A robot's arm is screwed to a collar that slides on a gearmotor's shaft. This part keeps arm and collar on one centre. It also decides how far the pair goes on the shaft, and so in which plane the arm swings.

Datum: the joint face between arm and collar.

- Arm side: a round recess, 18 mm across and 3 mm deep.
- Collar side: a 12 mm through bore with a 0.5 mm chamfer at the joint face.
- The shaft's tip, 12 mm across, must come to rest 8 mm inside the collar. Shaft lengths vary a little from motor to motor, and the arm's plane must be right within 0.05 mm.
- The arm's face must close fully on the collar.
- Load: a push by hand at assembly; the screws carry the torque.
- 30 a year.

A stepped steel pin does both jobs. It lets the collar keep a plain through bore and the arm a plain recess, with no spigot to turn on either.

The nose is 11.98 mm in the 12 mm bore and the head 17.98 mm in the 18 mm recess: slip fits that go together by hand and still centre. Nose and head are turned in one chucking, so they share an axis.

The way from the recess's floor to the shaft's tip is 3 + 8 = 11 mm. The plug is made 12 mm long and faced to length to suit each motor, which takes up the spread in shaft lengths without shims. A plug of just 11 mm couldn't do so for a short shaft, since facing only takes off: a shaft 0.2 mm short would put the arm 0.2 mm out of its plane, against 0.05 mm allowed. With 1 mm to spare, 0.8 mm comes off for that shaft and the whole 1 mm for a nominal one. The plug is faced and chamfered anew at the nose, so that the head stays 2.9 mm high.

The head is 2.9 mm high in a 3 mm recess. The missing 0.1 mm makes sure that the arm closes on the collar and not on the plug. Both ends have 0.5 mm chamfers to find their bores.

CAD program (FreeCAD, mm):

```python
"""Hub plug. z = 0 is the nominal shaft's tip, to which the nose is faced, and the head is up; the joint face of arm and collar is at z = 8.

BLOCK_FRONT, FACE_Z and HUB_FLOOR count from the middle of the arm's thickness instead.
"""

import FreeCAD as App
import Part
from FreeCAD import Vector

LEAD = 0.5  # lead-in chamfers
SLIP = 0.02
BLOCK_FRONT = -44
BLOCK_WALL = 10  # from the front of the motor's mounting block back to the gearmotor's face
FACE_Z = BLOCK_FRONT - BLOCK_WALL
OUTPUT_D, OUTPUT_L = 12, 36
ARM_T = 20
SPIGOT_D, SPIGOT_H, SPIGOT_DEEP = 18, 2.9, 3  # head of the plug that centres the collar on the hub, and its recess
HUB_FLOOR = SPIGOT_DEEP - ARM_T / 2
HUB_PLUG_L = HUB_FLOOR - FACE_Z - OUTPUT_L  # it stops on the shaft's tip and sets the arm's plane; faced to suit its motor within 0.05
NOSE_SPARE = 1  # more length at the nose, to face off; a short shaft leaves some of it on


def turned(*corners):
    """A half section of (radius, z) corners, revolved about z."""
    points = [Vector(r, 0, z) for r, z in corners]
    section = Part.Face(Part.makePolygon(points + points[:1]))
    return section.revolve(Vector(0, 0, 0), Vector(0, 0, 1), 360)


def hub_plug_profile():
    nose, head, under = (OUTPUT_D - SLIP) / 2, (SPIGOT_D - SLIP) / 2, HUB_PLUG_L - SPIGOT_H
    return [(nose - LEAD, -NOSE_SPARE), (nose, LEAD - NOSE_SPARE), (nose, under), (head, under), (head, HUB_PLUG_L - LEAD), (head - LEAD, HUB_PLUG_L)]


result = turned((0, -NOSE_SPARE), *hub_plug_profile(), (0, HUB_PLUG_L))
Part.show(result)
```
